A foot lever under a trolley's shelf lifts its drive unit by a rod. Origin: the pivot; x rearward, z up.

- Pivot: a plastic bush, 10 mm outside, pressed in. The lever has 5 mm of width on it.
- Rod: an M5 bolt at x -129, z 0.
- Stop stud: 12 mm, fixed at x -100, z 0.
- Latch: a fixed 6 mm pin at x 145, z -28. It must lock the lever at rest and again with the rear end turned 14.9 degrees down. The stop allows half a degree more each way.
- A cross rail fills x 87.5 to 107.5, z -10 to 10, over the full width.
- Foot plate: 44 x 60 x 5 mm, slotted 20.4 x 5.4 mm, welded on at x 186 with its underside at z -12.

Load: 500 N down on the foot plate, also with the latch out and the lever on its stop. Hands reach its edges. 80 a year.

The width on the bush is 5 mm, so I cut the lever from 5 mm 5052 sheet, which welds well to the foot plate. The laser gives the whole outline. The pivot's seat, the rod's eye and the latch holes are drilled in one jig, because the latch holes' distances from the pivot decide whether the pin drops in. The seat is then reamed to 10 H7 for the bush.

The rear arm is cranked down to z -28 and is 32 mm deep there, so it passes 2 mm under the cross rail. A sector behind the rail carries two 6.1 mm latch holes, 14.9 degrees apart. A second sector ahead of the pivot has an arc slot for the stud.

On the stop, the rear arm is most stressed 8 mm behind the pivot, where it is 32 mm deep: 500 x 178 / 853 = 104 MPa, against a yield of 193 MPa. The stop slot's end wall, about 6 mm thick, takes 930 N from the stud and is to be tested.

A 20 mm tab locates the foot plate for welding. The outline is chamfered 0.4 mm on both faces for the hands.

The model, in CadQuery:

```python
"""Lift pedal. The torque rod hangs on its front end. Latched up, it is the rod's fixed anchor; trodden down, it lifts the module.
Drawn flat about the pivot: x is rearward, y is up (the brief's z), and z runs through the sheet."""

import math
import cadquery as cq

MOUTH = 0.3
BREAK = 0.4  # chamfer on cut edges that a hand meets
PLATE_T = 5  # the sheet's thickness
SUB_Z = 235
LINK_RUN = 110
LINK_DROP = 147
LINK_L = math.hypot(LINK_RUN, LINK_DROP)
LINK_BLEND = 3
LIFT = 15
BUSH_OD = 10
PIN_BORE = 5.3
STUD_D = 12
STUD_PLAY = 0.3  # room on each side of the stop stud in its slot
AXLE_X = -24
WHEEL_D = 100
AXLE_Z = WHEEL_D / 2
TORQUE_ARM = 45
TORQUE_EYE = 9
HORN_TURN = 24
ROD_X = AXLE_X + TORQUE_ARM
ROD_PITCH = SUB_Z - AXLE_Z
LEVER_X, LEVER_STOP, LEVER_W, LEVER_BOSS, SECTOR_W = 150, 100, 32, 18, 26  # the pedal's pivot, and from there to its stop stud
LEVER_ARM, LEVER_LOW, LEVER_CRANK = LEVER_X - ROD_X, 28, (22, 54)  # it is cranked down under the rear cross rail
TREAD = (44, 60)
TREAD_AT = 186
TREAD_TAB = 20


def polar(radius, angle):
    """The point at a radius and an angle in degrees about the origin."""
    return radius * math.cos(math.radians(angle)), radius * math.sin(math.radians(angle))


LIFTED_EYE = cq.Vector(AXLE_X - LEVER_X + math.sqrt(LINK_L ** 2 - (LINK_DROP - LIFT) ** 2) - LINK_RUN, LIFT - ROD_PITCH) + cq.Vector(*polar(TORQUE_ARM, HORN_TURN))  # the rod's foot from the pedal's pivot, with the module lifted
LEVER_TURN = math.degrees(math.acos((LEVER_ARM ** 2 + LIFTED_EYE.Length ** 2 - ROD_PITCH ** 2) / (2 * LEVER_ARM * LIFTED_EYE.Length)) - LIFTED_EYE.getAngle(cq.Vector(-1, 0)))
LEVER_SWING = [-0.5, LEVER_TURN + 0.5]  # a little past both of the latch's holes
LATCH_AT = (145, -LEVER_LOW)
LATCH_R = math.hypot(*LATCH_AT)
LATCH_ANGLE = math.degrees(math.atan2(LATCH_AT[1], LATCH_AT[0]))
LATCH_HOLE = 6.1


def tapered_arm(boss, length, eye):
    """Two circles, at the origin and along x, joined by their tangents."""
    lean = (boss - eye) / length
    rise = math.sqrt(1 - lean ** 2)
    return (
        cq.Workplane("XY")
        .moveTo(boss * lean, boss * rise)
        .lineTo(length + eye * lean, eye * rise)
        .threePointArc((length + eye, 0), (length + eye * lean, -eye * rise))
        .lineTo(boss * lean, -boss * rise)
        .threePointArc((-boss, 0), (boss * lean, boss * rise))
        .close()
        .extrude(PLATE_T)
    )


def arc_slot(radius, start, end, width):
    """A round-ended slot along an arc about the origin."""
    r, middle = width / 2, (start + end) / 2
    first, last = polar(radius, start), polar(radius, end)
    back, ahead = polar(r, start - 90), polar(r, end + 90)
    return (
        cq.Workplane("XY")
        .moveTo(*polar(radius + r, start))
        .threePointArc(polar(radius + r, middle), polar(radius + r, end))
        .threePointArc((last[0] + ahead[0], last[1] + ahead[1]), polar(radius - r, end))
        .threePointArc(polar(radius - r, middle), polar(radius - r, start))
        .threePointArc((first[0] + back[0], first[1] + back[1]), polar(radius + r, start))
        .close()
        .extrude(PLATE_T)
    )


def stop_slot(radius, start, end):
    """An arc slot about the origin, whose ends meet a rail stud at two angles."""
    ends = math.degrees(STUD_PLAY / radius)
    return arc_slot(radius, start + ends, end - ends, STUD_D + 2 * STUD_PLAY)


def inner_corners(plate):
    """The upright edges with clearly more than half a turn of metal around them."""
    solid = plate.solids().val()

    def is_inner(edge):
        ring = [edge.Center() + cq.Vector(*polar(0.1, angle)) for angle in range(0, 360, 5)]
        return 5 * sum(solid.isInside(point) for point in ring) > 195

    return plate.edges("|Z").filter(is_inner)


LATCH_HOLES = [polar(LATCH_R, LATCH_ANGLE + turn) for turn in (0, LEVER_TURN)]  # driving, and lifted
TREAD_SEAT = LEVER_W / 2 - LEVER_LOW
TREAD_END = TREAD_AT + TREAD[0] / 2

pedal = tapered_arm(LEVER_BOSS, LEVER_ARM, TORQUE_EYE).rotate((0, 0, 0), (0, 0, 1), 180)

crank = [(0, 0), (LEVER_CRANK[0], 0), (LEVER_CRANK[1], -LEVER_LOW)]
for (x0, y0), (x1, y1) in zip(crank, crank[1:]):
    pedal = pedal.union(
        cq.Workplane("XY")
        .pushPoints([((x0 + x1) / 2, (y0 + y1) / 2)])
        .slot2D(math.hypot(x1 - x0, y1 - y0) + LEVER_W, LEVER_W, math.degrees(math.atan2(y1 - y0, x1 - x0)))
        .extrude(PLATE_T)
    )

# the low end, square under the tread
pedal = pedal.union(
    cq.Workplane("XY")
    .moveTo(LEVER_CRANK[1], TREAD_SEAT)
    .lineTo(TREAD_END, TREAD_SEAT)
    .lineTo(TREAD_END, -LEVER_LOW)
    .tangentArcPoint((TREAD_END - LEVER_W / 2, -LEVER_LOW - LEVER_W / 2), relative=False)
    .lineTo(LEVER_CRANK[1], -LEVER_LOW - LEVER_W / 2)
    .tangentArcPoint((LEVER_CRANK[1], TREAD_SEAT), relative=False)
    .close()
    .extrude(PLATE_T)
)

for radius, start in ((LEVER_STOP, 180), (LATCH_R, LATCH_ANGLE)):  # a sector for the stop, and one for the latch
    pedal = pedal.union(arc_slot(radius, start, start + LEVER_TURN, SECTOR_W))

pedal = inner_corners(pedal).fillet(LINK_BLEND)
pedal = pedal.union(
    cq.Workplane("XY", origin=(TREAD_AT, TREAD_SEAT, 0))
    .box(TREAD_TAB, PLATE_T, PLATE_T, centered=(True, False, False))  # locates the tread
)
pedal = pedal.faces("|Z").edges().chamfer(BREAK)

pedal = (
    pedal
    .cut(stop_slot(LEVER_STOP, *[180 + turn for turn in LEVER_SWING]))
    .cut(cq.Workplane("XY").pushPoints(LATCH_HOLES).circle(LATCH_HOLE / 2).extrude(PLATE_T))
    .cut(cq.Workplane("XY").pushPoints([(-LEVER_ARM, 0)]).circle(PIN_BORE / 2).extrude(PLATE_T))
    .cut(cq.Workplane("XY").circle(BUSH_OD / 2).extrude(PLATE_T))  # H7 for a flanged bush
)
pedal = (
    pedal.edges("%CIRCLE")
    .filter(lambda edge: abs(2 * edge.radius() - BUSH_OD) < 0.001)
    .chamfer(MOUTH)
)

result = pedal
```
